- Spreads the load of a levelling foot on a concrete floor and ties the foot down.
- Datum: the axis of the foot's upright M20 threaded stem, at floor level.
- The stem ends flush with the floor. A thin M20 nut, 30 mm across flats, locks it from above.
- Two M12 floor anchors hold the foot. They are drilled and tightened with the machine standing in place.
- Above the pad: the stem hangs in a lug 60 mm wide, 110 to 130 mm above the floor. Behind it (+Y) is the end of a base beam, 80 mm wide and centred on the stem. The beam's end plate starts 32 mm from the axis, and its lower edge is 35 mm above the floor.
- Load: 5.5 kN downward.
- Dry, dusty hall; the floor is sometimes mopped.
- Needed: 80 a year.

A plain rectangular plate is enough: 150 x 96 mm, laser-cut from 10 mm S235. Under 5.5 kN it presses on the concrete with about 0.4 N/mm².

The middle hole is tapped M20, so the stem screws straight in and the thin nut locks it. Ten millimetres give four turns of thread, and no socket has to be welded on.

The two 14 mm anchor holes lie to the left and right of the stem, 51 mm from its axis, where a spanner on the nut and a washer on the anchor don't meet. The corners are rounded to 20 mm, so that they don't catch feet or brooms. Zinc plating protects the thread as well as the faces, which paint would clog.

The beam decides where the holes go. On a 120 mm square pad with holes on a diagonal, 36 mm from the axis each way, the middle of the rear hole lies 4 mm behind the front face of the beam's end plate, so no drill gets to it from above. To the left and right of the stem, both holes lie 32 mm in front of the end plate and 21 mm outside the lug's edges. The pad's long sides must be set parallel to the end plate before the nut is locked. The drill bit must be long enough to keep the chuck above the lug.

The part in OpenSCAD (millimetres):

```openscad
// Foot pad.

$fn = 96;

FOOT_PLATE = 10;
length = 150;
width = 96;
corner_r = 20;
eps = 0.01;

module outline() {
    offset(r = corner_r)
        square([length - 2 * corner_r, width - 2 * corner_r], center = true);
}

module hole(d) {
    translate([0, 0, -eps])
        cylinder(d = d, h = FOOT_PLATE + 2 * eps);
}

difference() {
    linear_extrude(FOOT_PLATE) outline();
    hole(20);
    for (x = [-51, 51])
        translate([x, 0, 0]) hole(14);  // beside the lug and in front of the beam, for a drill from above
}
```
